Under the floor of a small boat's box we need a block that a camera post screws into. z = 0 is the floor's underside, z is up, and the origin is the middle of the block; y runs along the boat.

The floor offers a pocket, 22.4 across by 14.4 along y and 3.5 deep, centred on the origin, and M3 threads at y = ±19. Use M3 x 8 screws with fitted washers 7 mm across; they must clamp 3 mm. Two hull rails leave a gap 25 wide for the block.

The post has a 1/4-20 stud, 6 long, and a flat collar 22 across. Its thread is a bought brass insert, 9 long, that cuts its own 3/8-16 thread.

Someone setting the camera may push with 20 N in any level direction, 118 mm below z = 0. The block gets wet. We make 50 a year.

The push makes 20 x 0.118 = 2.4 N m. Sideways is the worse direction: the block tips over its long edge, 11 mm from the screws, and each screw takes about 107 N. The width is therefore 22 mm, nearly all the gap allows and as wide as the post's collar.

It is PETG, printed solid on its side, so the layers run from one screw to the other and the bending doesn't peel them apart.

The block is 50 long and 7 thick. A key 14 x 3 fits the floor's pocket with 0.2 play a side and takes the twist when the post is screwed in. The key also makes the middle 10 mm deep, enough for the 9 mm insert. The insert's pilot is 8.3 mm, drawn as a teardrop so that it prints lying down.

Counterbores 7.4 wide and 4 deep sink the screw heads and leave the 3 mm that they clamp.

CAD program (CadQuery, mm):

```python
"""Tripod mount. z = 0 lies against the box's underside. A key locates it, and two screws draw it tight"""

import math

import cadquery as cq

LEAD_IN = 0.4
M3_CLEAR = 3.4
RAIL_T = 3
HULL_BOLT_Y = 27
MOUNT_W, MOUNT_L, MOUNT_T, MOUNT_BEVEL = 22, 50, 7, 1
MOUNT_Y = -8  # the block's middle lies 8 forward of the box's, from which HULL_BOLT_Y is measured
MOUNT_BOLT_Y, MOUNT_HEAD_D = HULL_BOLT_Y + MOUNT_Y, 7.4
MOUNT_KEY_L, MOUNT_KEY_H = 14, 3
BUSHING_PILOT = 8.3

key = cq.Workplane("XY").box(MOUNT_W, MOUNT_KEY_L, MOUNT_KEY_H, centered=(True, True, False))

mount = (
    cq.Workplane("XY", origin=(0, 0, -MOUNT_T))
    .box(MOUNT_W, MOUNT_L, MOUNT_T, centered=(True, True, False))
    .faces("<Z")
    .edges("|X")
    .chamfer(MOUNT_BEVEL)
    .union(key)
    .faces(">Z")
    .edges()
    .chamfer(LEAD_IN)
    .faces("<Z")
    .workplane(origin=(0, 0, -MOUNT_T))
    .pushPoints([(0, -MOUNT_BOLT_Y), (0, MOUNT_BOLT_Y)])
    .cboreHole(M3_CLEAR, MOUNT_HEAD_D, MOUNT_T - RAIL_T)
)

# Pilot for the insert, a teardrop so that it prints lying down
tangent = BUSHING_PILOT / 2 * math.sqrt(0.5)
pilot = (
    cq.Workplane("XY")
    .moveTo(tangent, -tangent)
    .lineTo(2 * tangent, 0)
    .lineTo(tangent, tangent)
    .threePointArc((-BUSHING_PILOT / 2, 0), (tangent, -tangent))
    .close()
    .extrude(MOUNT_T + MOUNT_KEY_H, both=True)
)

result = mount.cut(pilot)
```
